The folding dust cover above the lift carriage gathers behind a shield when the carriage runs up. That shield is yours. It also ties the cover's end frame to the carriage.

Datum: the upper end and the front face of the carriage plate, which is 292 wide. The plate has M4 threads 9 below its end, at ±122 from the middle. The frame stands on the plate's end, flush with its front, 8 thick, with M4 threads 4 above the end at −122, 0 and +122. The folds behind you are 290 wide and come within 1 mm of the front plane. They push air out as they close.

Side sheets reach 51 above the plate's end. At the top of the stroke everything slides up behind a fixed sheet 13 in front of the plate, with about 118 of height above the plate's end. Nothing but the cover's own weight, 1.5 kg. 60 a year.

A flat sheet is enough: it carries 1.5 kg and must be thin. I take 2 mm DC01, laser cut and painted. With M4 button heads it stands about 4 mm off the plate, which leaves 9 mm to the fixed sheet.

It is 292 mm wide like the plate, and 69 high. Of that, 18 mm lap onto the plate for two screws, and 51 mm rise above it to end level with the side sheets. Three more screws hold the frame. All five holes are 4.5 mm, so the sheet can be shifted until frame and plate line up.

Folds that close against a sealed sheet would balloon. Six 6 mm vents, 34 mm above the plate's end, let the air out: two in front of each side of the folds and two in the middle. They lie above the 8 mm frame, where the folds gather.

The part in CadQuery (millimetres):

```python
"""Carriage apron."""

import cadquery as cq

CLEARANCE = {3: 3.4, 4: 4.5, 5: 5.5, 6: 6.6, 8: 9, 10: 11, 12: 13.5, 16: 17}
RAIL_Y = 98
BLOCK_HOLES = 50
PLATE_W = 292
PLATE_Z1 = 2256
SHROUD_T = 2
SHROUD_Z1 = 2307
APRON_LAP = 18
APRON_SCREW_Y = 122
VENT_D, VENT_PAIR, VENT_Z = 6, 24, (1735, 1770, 2290)  # the folds breathe through these; of the three heights, measured from the floor like PLATE_Z1, this sheet has only the last
UPPER_NEST = SHROUD_Z1 - PLATE_Z1
FRAME_T = 8


def row(pitch, count):
    return [pitch * (k - (count - 1) / 2) for k in range(count)]


APRON_SCREWS = [(-APRON_LAP / 2, y) for y in (-APRON_SCREW_Y, APRON_SCREW_Y)]
FRAME_SCREWS = [(FRAME_T / 2, y) for y in row(APRON_SCREW_Y, 3)]


def apron_outline(nest, screws, vent_rows):
    """Drawn lying down: x runs up from the plate's end, and z forward from its front face. Each row has two vents before each side of the folds, and the highest row also a pair in the middle."""
    vents = [(x, y + dy) for x in vent_rows for y in (-RAIL_Y, RAIL_Y) for dy in row(BLOCK_HOLES, 2)] + [(max(vent_rows), y) for y in row(VENT_PAIR, 2)]
    return (
        cq.Workplane("XY")
        .moveTo((nest - APRON_LAP) / 2, 0)
        .rect(APRON_LAP + nest, PLATE_W)
        .pushPoints(APRON_SCREWS + screws)
        .circle(CLEARANCE[4] / 2)
        .pushPoints(vents)
        .circle(VENT_D / 2)
    )


def make_carriage_apron():
    return apron_outline(UPPER_NEST, FRAME_SCREWS, [VENT_Z[-1] - PLATE_Z1]).extrude(SHROUD_T)


result = make_carriage_apron()
```
